On the turning millstone of a wooden automaton stands a peg that drives a loose rod. The stone is two discs, each 2.5 mm thick and 4 mm apart, with slots 13 mm from the axis: 3.4 x 2.5 mm in the lower disc and 4.9 x 2.5 in the upper, long sides along the crank circle. The upper disc is fitted last, from above, and the peg must turn it to its place; a table lies 0.8 mm below the stone. The rod is 2.5 mm thick with a 5.5 mm round eye, which rides from the stone to 14 mm above it, tips up to 19 degrees and has nothing above to keep it on. At motor stall the eye pushes with 3.1 N along the circle. Yearly need: 20,000.

A peg with a stepped tenon can be cut flat, so it is laser-cut from 2.5 mm plywood. Above the stone it is 3.5 mm wide along the crank circle, the direction of the stall load. Even if the full load came with the eye at its highest, 3.1 N x 14 mm / 5.1 mm³ gives 8.5 MPa at the stone's face. Its diagonal is 4.3 mm, so the 5.5 mm eye has room to tip.

The tenon's lower step is 3.5 mm wide and ends 0.5 mm above the stone's underside. The upper step is 5 mm wide: its shoulder stops on the lower disc, and its 0.75 mm ramps lead the upper disc on and turn it to its place.

The peg stands 41 mm above the stone, some 25 mm beyond the eye's highest place, so a light knock doesn't free the rod. Its top is round. Across the 2.5 mm way it is weaker, and a jammed rod pulling radially could break it.

The model, in OpenSCAD:

```openscad
// Crank peg, drawn lying flat: y is its height above the stone's top face, and x runs along the crank circle.

$fn = 96;

PLY = 2.5;
LEAD_IN = 0.3;  // on the tenon's corners
SHORT_TAB = 5;
TAB_SINK = 0.5;  // the tenon ends this far short of the stone's underside, to stay clear of the table
STONE_GAP = 4;
STONE_H = 2 * PLY + STONE_GAP;
PEG_W = 3.5;
PEG_H = 41;

// A rectangle, length along x and width along y, with its corners broken to find the slot.
module tongue(length, width) {
    hull() {
        square([length, width - 2 * LEAD_IN], center = true);
        square([length - 2 * LEAD_IN, width], center = true);
    }
}

ramp = (SHORT_TAB - PEG_W) / 2;

module step() {
    bottom = -(STONE_H - PLY);
    polygon([
        [-SHORT_TAB / 2, bottom],
        [SHORT_TAB / 2, bottom],
        [SHORT_TAB / 2, -ramp],
        [SHORT_TAB / 2 - ramp, 0],
        [-SHORT_TAB / 2 + ramp, 0],
        [-SHORT_TAB / 2, -ramp]
    ]);
}

linear_extrude(height = PLY)
union() {
    hull()
        for (y = [-PEG_W / 2, PEG_H - PEG_W / 2])
            translate([0, y])
                circle(d = PEG_W);
    // A stepped tenon: its shoulder stops on the lower stone, and its ramps lead the upper one on from above
    translate([0, -STONE_H / 2])
        tongue(PEG_W, STONE_H - 2 * TAB_SINK);
    step();
}
```
